Three of these go on each instrument, 120,000 a year in all. A rev counter's movement hangs inside a steel case by three screws, and this part isolates each screw from the case, outside the back, in rain and engine vibration.

Measured from the outer face of the back: the sheet is 0.8 mm thick, with an 8 mm hole. The screw's plain shank is 5.2 mm. A steel washer, 9 mm across, is pulled down until its underside stands 4.7 mm above the face, where a shoulder stops it. Your part should then be squeezed by 10 to 25%. The edge of a larger opening in the sheet is 7.25 mm from the screw's axis.

A 150 N pull on the drive cable comes to about 50 N sideways and 60 N along the screw at one mount. The metal parts must not touch.

EPDM stands weather and stays springy, and the stepped shape has to be moulded. I compression mould it, with the parting at the face that lies on the case, so any flash sits on an edge.

The free height is 5.5 mm. The washer takes it to 4.7, a squeeze of 0.8 or 15%. Below the seating face a neck, 8 mm across and 0.8 long, fills the hole through the sheet. With the 5.2 mm bore that leaves 1.4 mm of rubber between screw and steel. A hard sideways pull will squeeze this neck, so I want it tested at 50 N.

The foot is 14 mm across, which spreads the load round the hole and stays 0.25 mm short of the neighbouring opening. Above 2.7 mm it draws in as a dome to 8.6 mm at the top, so the washer covers the whole upper face.

The part in CadQuery (millimetres):

```python
"""Outer rubber."""

import cadquery as cq

CASE_T = 0.8
RUBBER_D, RUBBER_H, RUBBER_RIM_H, RUBBER_EDGE_R = 14, 5.5, 2.7, 0.4
DOME_D, DOME_TOP_D, DOME_R, SEAM_W = 12.6, 8.6, 6, 0.5
SHOULDER_D = 5.2
MOUNT_HOLE_D = 8

rubber = (
    cq.Workplane("XY")
    .circle(RUBBER_D / 2)
    .extrude(RUBBER_RIM_H)
    .edges(">Z")
    .fillet(RUBBER_EDGE_R)
)
dome = (
    cq.Workplane("XZ")
    .moveTo(DOME_TOP_D / 2, RUBBER_H)
    .radiusArc((DOME_D / 2, RUBBER_RIM_H), DOME_R)
    .lineTo(0, RUBBER_RIM_H)
    .lineTo(0, RUBBER_H)
    .close()
    .revolve(360, (0, 0), (0, 1))
)
seam = (
    cq.Workplane("XZ")
    .moveTo(DOME_D / 2, RUBBER_RIM_H)
    .circle(SEAM_W / 2)
    .revolve(360, (0, 0), (0, 1))
)
neck = cq.Workplane("XY").circle(MOUNT_HOLE_D / 2).extrude(-CASE_T)  # the neck keeps the screw off the case

result = (
    rubber.union(dome)
    .cut(seam)
    .union(neck)
    .faces(">Z")
    .workplane(origin=(0, 0, 0))
    .hole(SHOULDER_D)
)
```
